On our sand crawler, each track wheel hangs outside the hull on an M4 bolt. This part sets its distance and keeps the bolt from bending.

From the hull's outer face, the bearing's near face is at 21.5 mm and the wheel's middle at 24 mm. Only the bearing's inner ring, 6.9 mm across, may be touched. The last 1.5 mm runs inside a 10.5 mm hole in the wheel.

Most bolts pass through a round hole in the 2 mm wall. Two pass through a slot 4.5 mm wide, along which the wheel is shifted to tension the track, and the same part must serve there. Around the bolt's axis, stay within 11 mm radius near the wall and 5.5 mm beyond 13.7 mm out, where sprocket teeth pass.

Worst load: 83 N across the wheel, at motor stall. Quantity: ten a year.

Clamped by the bolt, this tube becomes the wheel's real axle. I turn it from 6061 bar, which is light and stands salt air well enough.

The shank is 8 mm outside and 4.2 mm inside. Next to the foot, 83 N x 21 mm = 1,740 N mm gives about 38 MPa, even if the bolt carries nothing. It also stays inside the 5.5 mm radius by the sprocket.

A foot 14 mm across and 3 mm thick spreads the clamp on the wall. On the slotted wall it still bears 4.75 mm to each side of the slot, where the bare shank would have only 1.75 mm.

At the other end, a 0.8 mm chamfer brings the nose down to 6.4 mm, so it presses on the inner ring alone. The total length is 21.5 mm.

The model, in FreeCAD:

```python
"""Long spacer."""

import FreeCAD as App
import Part
from FreeCAD import Vector

TRACK_X = 76.5
BEARING_W = 5
SPACER_D, SPACER_NOSE_D, SPACER_BORE, SPACER_FOOT_D, SPACER_FOOT_T = 8, 6.4, 4.2, 14, 3  # the foot spans the idler's slot
HULL_W = 105
WALL_OUT = HULL_W / 2
LONG_SPACER_L = TRACK_X - BEARING_W / 2 - WALL_OUT

spacer = Part.makeCylinder(SPACER_D / 2, LONG_SPACER_L)
rim = [e for e in spacer.Edges if e.CenterOfMass.z > LONG_SPACER_L - 0.01]
spacer = spacer.makeChamfer((SPACER_D - SPACER_NOSE_D) / 2, rim)  # it bears on the inner ring only
spacer = spacer.fuse(Part.makeCylinder(SPACER_FOOT_D / 2, SPACER_FOOT_T)).removeSplitter()
spacer = spacer.cut(Part.makeCylinder(SPACER_BORE / 2, LONG_SPACER_L))

result = spacer
Part.show(result)
```
